We need a retainer that stops a rotor being pulled out of a lock cylinder by hand. There are two in each cylinder, so 40,000 a year.

The rotor has a groove 12 mm in diameter and 0.6 wide. Measured from the housing wall that the retainer bears on, the groove runs from 0.15 to 0.75 mm inward when the rotor is fully home. A cam turns beside it, with its face 0.75 mm from the same wall. The rotor should keep 0.25 mm of end play.

The wall has a 13 mm bore in it, so only what reaches beyond that bears. Nothing may reach past 8.5 mm from the axis, where the lock case begins. The retainer turns with the rotor and goes on after rotor and cam, from the side, by hand tool. The air is damp, with some grease.

With 0.75 mm between cam and wall and 0.25 wanted as play, the thickness is settled at 0.5 mm. I blank a crescent from hardened and tempered spring strip, tumble it and blacken it. Grease has to do the rest against rust.

The bore is 11.8 mm, a little under the groove, so the clip grips. The mouth is 11.3, so the arms spread 0.7 mm as it snaps on and then close past the groove's widest point.

The rim is a 13.8 mm circle set 0.5 toward the back. That makes the back 1.5 mm wide, where bending is greatest, and tapers the arms so that they bend more evenly. The back reaches 7.4 mm from the axis: 0.9 over the edge of the bore and well inside the 8.5 limit. The tips have a 0.3 mm radius to slide over the groove.

CAD program (CadQuery, mm):

```python
"""Clip. The mouth looks toward -y; the arms taper to round tips, so that they bend evenly as the groove spreads them."""

import math

import cadquery as cq

GROOVE_D = 12
CLIP_T, CLIP_D, CLIP_OFFSET, CLIP_MOUTH, CLIP_TIP_R = 0.5, 13.8, 0.5, 11.3, 0.3  # the rim lies off centre, toward the back
CLIP_BORE_D = GROOVE_D - 0.2  # grips the groove, and is drawn as stamped, before the groove spreads it

# where the sides of the mouth meet the bore and the rim
x = CLIP_MOUTH / 2
y_bore = -math.sqrt((CLIP_BORE_D / 2) ** 2 - x**2)
y_rim = CLIP_OFFSET - math.sqrt((CLIP_D / 2) ** 2 - x**2)

clip = (
    cq.Workplane("XY")
    .moveTo(-x, y_bore)
    .threePointArc((0, CLIP_BORE_D / 2), (x, y_bore))
    .lineTo(x, y_rim)
    .threePointArc((0, CLIP_OFFSET + CLIP_D / 2), (-x, y_rim))
    .close()
    .extrude(CLIP_T)
    .edges("|Z")
    .edges("<Y")
    .fillet(CLIP_TIP_R)
)

result = clip
```
